The lower front of a control cabinet needs a cover that comes off with a tool, lets in cooling air and is flush with the frame; its opening is 863.2 mm wide and reaches from 98.1 to 490 mm above the floor. Steel strips 16 mm wide along both sides and a rail along the top stand 1.5 mm behind the cabinet's front, with M4 threads 8 mm in from each side at heights of 115, 305 and 477.3 mm. It carries an air filter with a body 154 mm square, centred 109.2 mm from the left and 196 mm up, and a hand pull with a body 99 x 36 mm, centred across the width and 293 mm up, both with catches for 1.5 mm sheet; the cabinet's fans draw at most 192 m³/h, and 150 covers are needed a year.

A flat sheet meets this brief. At 150 a year I laser cut it from 1.52 mm steel and powder coat it; a die would not pay.

The thickness fills the step in front of the strips, which makes the cover flush, and suits the catches of filter and pull. Folded sides would land on the strips. Instead, the screws hold both sides and the rail backs the top edge.

- **Outline:** 860.2 x 389.9 mm, which leaves 1.5 mm at each side and 1 mm above and below. If the welded frame comes out 2 mm narrow, the opening is only 861.2 mm wide. The cover, 860.35 mm with its powder coat, still goes in; with gaps of 1 mm at the sides it would be 861.35 mm wide and would not.
- **Screw holes:** six of 6.2 mm, with 9 mm washers under the heads. A welded frame can be 2 mm out over the 847 mm between the left and right threads. The usual 4.5 mm holes for M4 would take up only 0.5 mm of that, and screws would miss. Powder coat leaves about 6.05 mm of the 6.2 mm, and these holes then take up 2 mm.
- **Filter opening:** 154.4 mm square. The full flow passes it at 192/3,600/0.0238 = 2.2 m/s.
- **Pull opening:** 99.4 x 36.4 mm, within 2 mm of the sheet's mid-height, so the cover of about 4 kg hangs nearly balanced from one hand.

Both openings are 0.4 mm larger than the bodies. Powder coat narrows them by about 0.15 mm, so filter and pull would jam in openings of exactly their size; here they keep about 0.25 mm of play.

The model, in CadQuery:

```python
"""Lower cover."""

import cadquery as cq


def pair(middle, apart):
    return (middle - apart / 2, middle + apart / 2)


SCREW_HOLE = 6.2  # for M4 under 9 mm washers; takes up 2 mm of error in the welded frame
BODY_PLAY = 0.4  # of filter and pull in their openings, before powder coat
SKIN = 1.52
WIDTH = 1500
BASE_Z = 60
X0, X1 = pair(0, WIDTH)
POST = 50.8
RAIL = 38.1
BAY_X0, BAY_X1 = X0 + POST, 164  # the wide bay
SILL_Z = BASE_Z + RAIL
SEAM_Z = 490
COVER_X0, COVER_X1 = BAY_X0 + 1.5, BAY_X1 - 1.5  # goes in even if the frame is 2 mm narrow
COVER_Z0, COVER_Z1 = SILL_Z + 1, SEAM_Z - 1
COVER_MID = ((COVER_X0 + COVER_X1) / 2, (COVER_Z0 + COVER_Z1) / 2)
COVER_SCREW_X = (BAY_X0 + 8, BAY_X1 - 8)
COVER_SCREW_Z = (115, 305, SEAM_Z - 25.4 / 2)
PULL_W = 117
PULL_H = 54
PULL_RIM = 9
PULL = (COVER_MID[0], 293)
FILTER_SIZE, FILTER_RIM = 190, 20
FILTER = (-590, 196)

# Sizes across are measured from the cabinet's middle and heights from the floor; the finished piece has its origin at its own lower left front corner.
cover = (
    cq.Workplane("XZ", origin=(-COVER_X0, 0, -COVER_Z0))
    .moveTo(*COVER_MID)
    .rect(COVER_X1 - COVER_X0, COVER_Z1 - COVER_Z0)
    .pushPoints([(x, z) for x in COVER_SCREW_X for z in COVER_SCREW_Z])
    .circle(SCREW_HOLE / 2)
    .moveTo(*PULL)
    .rect(PULL_W - 2 * PULL_RIM + BODY_PLAY, PULL_H - 2 * PULL_RIM + BODY_PLAY)
    .moveTo(*FILTER)
    .rect(FILTER_SIZE + 2 * (2 - FILTER_RIM) + BODY_PLAY, FILTER_SIZE + 2 * (2 - FILTER_RIM) + BODY_PLAY)
    .extrude(-SKIN)
)

result = cover
```
